This piece joins a reducer's turning output to a robot's forearm, and a lip seal runs on it. Heights are from the reducer's output face.

Mates:
- Reducer: 84 mm outside; eight M4 threads on a 74 circle; a loose 5 mm pin at 37 radius, standing 6 out.
- Forearm face at 21: 60 mm bore, 6 deep; six M5 screws on a 114 circle, entering 9; a 5 mm dowel at 57 radius.
- Lip seal for a 105 mm track, from 1 to 10 high.
- Fixed collar round it, 128 bore, ending at 20.
- A thin tube, 15.875 outside and 14.1 inside, comes up the axis to 19 and must be held. Four 5 mm leads leave it and must not chafe.

Loads in work: bending up to 610 N m, torque 98 N m. Grease inside, welding dust outside. 800 pieces a year.

A seal lip would wear a groove into aluminium, so the hub is C45, turned so that seal track and both pilots run true to one axis.

It is stepped. The 105 mm track carries the seal. Above it a 126 mm rim, 10 thick, takes the M5 threads and leaves 1 mm to the collar, which keeps coarse dust off the lip.

A 2 mm deep recess fits over the reducer's 84 mm output, and a 60 mm spigot, 4 high, enters the forearm. The M4 heads are sunk so that the forearm seats flat. At full bending the worst M4 carries 4 × 610 / (8 × 0.074) = 4.1 kN, about half the proof load of class 12.9.

The loose pin stands in a short radial slot: it sets the angle and leaves centring to the pilot. The tube is bonded into a 16 mm bore, 19 deep. Above it the way narrows to 13.5, hiding the tube's edge, and then opens as a funnel for the leads.

The part in CadQuery (millimetres):

```python
"""J4 hub."""

import cadquery as cq

SLOT_PLAY = 0.5  # a dowel that only clocks stands in a slot, with this play each way
LEAD_IN = 0.5
PLAY = 0.04
TIGHT = 0.02
J4_OUT = 276
COLLAR_BORE = 128
GUIDE_TO = 295
GUIDE_SEAT = 16
J4_OUT_D = 84
SEAL_D = 105
LEAD_WAY = 13.5
ROOT_X = 297
ROOT_PILOT = 60
J4_DOWEL_FLOAT = 0.4  # end play of the pin that is shut in between reducer and hub
DOWEL_D, DOWEL_LENGTH = 5, 12

face, track, rim = ROOT_X - J4_OUT, SEAL_D / 2, COLLAR_BORE / 2 - 1
pilot = (ROOT_PILOT - PLAY) / 2
guide = GUIDE_SEAT / 2
seat = J4_OUT_D / 2

body = (
    cq.Workplane("XZ")
    .polyline([
        (seat + LEAD_IN, -2),
        (track - 1, -2),
        (track, 0),
        (track, face - 10),
        (rim, face - 10),
        (rim, face),
        (pilot, face),
        (pilot, face + 4 - LEAD_IN),
        (pilot - LEAD_IN, face + 4),
        (9, face + 4),  # a funnel that hides the tube's edge
        (LEAD_WAY / 2, face - 1),
        (LEAD_WAY / 2, GUIDE_TO - J4_OUT),
        (guide, GUIDE_TO - J4_OUT),
        (guide, LEAD_IN),
        (guide + LEAD_IN, 0),
        (seat, 0),
        (seat, -2 + LEAD_IN),
    ])
    .close()
    .revolve(360, (0, 0, 0), (0, 1, 0))
)

# J4 hub dowel
slot = (
    cq.Workplane("XY")
    .center(0, 37)
    .slot2D(DOWEL_D + 2 * SLOT_PLAY, DOWEL_D, 90)
    .extrude(DOWEL_LENGTH / 2 + J4_DOWEL_FLOAT)
)
body = body.cut(slot)

result = (
    body.copyWorkplane(cq.Workplane("XY", origin=(0, 0, face)))
    # root dowel, with chip room below the reamed hole
    .pushPoints([(57, 0)])
    .hole(DOWEL_D - TIGHT, DOWEL_LENGTH / 2)
    .pushPoints([(57, 0)])
    .hole(4.8, DOWEL_LENGTH / 2 + 0.6)
    # J4 hub bolts, M4 with a grip of 16
    .polarArray(37, 22.5, 360, 8)
    .cboreHole(4.5, 8, face - 16)
    # root bolts, M5 tapped through
    .polarArray(57, 30, 360, 6)
    .hole(5)
)
```
